In a servo motor, three phase wires run from the cable cap down to the winding through a window in the aluminium body. Its machined edges could cut their insulation, so the window needs a lining.

- Window: 9.5 × 4.6 mm, corner radius 2.2 mm, in a wall about 2.2 mm thick with a flat outer face.
- Wires: three, each 1.5 mm across, at 230 V. They bend over the upper edge and shake with the machine.
- The lining is pushed in from outside by hand and must stay put while the wires are threaded.
- The winding below runs at about 120 °C.
- It need not seal; the cap outside does that.
- Make 30,000 a year.

Heat picks the material: silicone stands 120 °C for good and stays soft against the wires.

The bush follows the window's rounded shape and is 0.15 mm larger on each side, to hold by its own spring. A silicone moulding of this size varies by about 0.1 mm either way. With only 0.04 mm on each side, 0.08 mm across, some bushes would sit loose and a wire drawn back could lift them out; 0.15 mm leaves 0.2 mm across on the smallest bush. Its sleeve is 2.2 mm deep, about as deep as the wall. A rim on top, 0.65 mm thick and 0.6 mm wider than the window all round, stops it from falling through and covers the upper edge, where the wires bend.

The wall is about 0.65 mm. Once the bush is pressed in, that leaves an opening of roughly 8.2 × 3.3 mm, in which three 1.5 mm wires lie side by side with room to be threaded one after another. A simple two-plate mould makes it, parted on top of the rim.

CAD program (CadQuery, mm):

```python
"""Wire bush. z = 0 lies on the wall's flat outer face, under the rim. It keeps the phase wires off the window's edges."""

import cadquery as cq

WINDOW_W = 9.5
WINDOW_L = 4.6
WINDOW_R = 2.2
BUSH_WALL, BUSH_L, BUSH_RIM, BUSH_FIT = 0.65, 2.2, 0.6, 0.15  # it lines that window; the fit is on each side, and grips on the smallest moulding too

inside = BUSH_WALL - BUSH_FIT

bush = cq.Workplane("XY")
for grow, amount in ((BUSH_FIT, -BUSH_L), (BUSH_RIM, BUSH_WALL)):
    bush = bush.union(
        cq.Workplane("XY")
        .rect(WINDOW_L + 2 * grow, WINDOW_W + 2 * grow)
        .extrude(amount)
        .edges("|Z")
        .fillet(WINDOW_R + grow)
    )

opening = (
    cq.Workplane("XY", origin=(0, 0, -BUSH_L))
    .rect(WINDOW_L - 2 * inside, WINDOW_W - 2 * inside)
    .extrude(BUSH_L + BUSH_WALL)
    .edges("|Z")
    .fillet(WINDOW_R - inside)
)

result = bush.cut(opening)
```
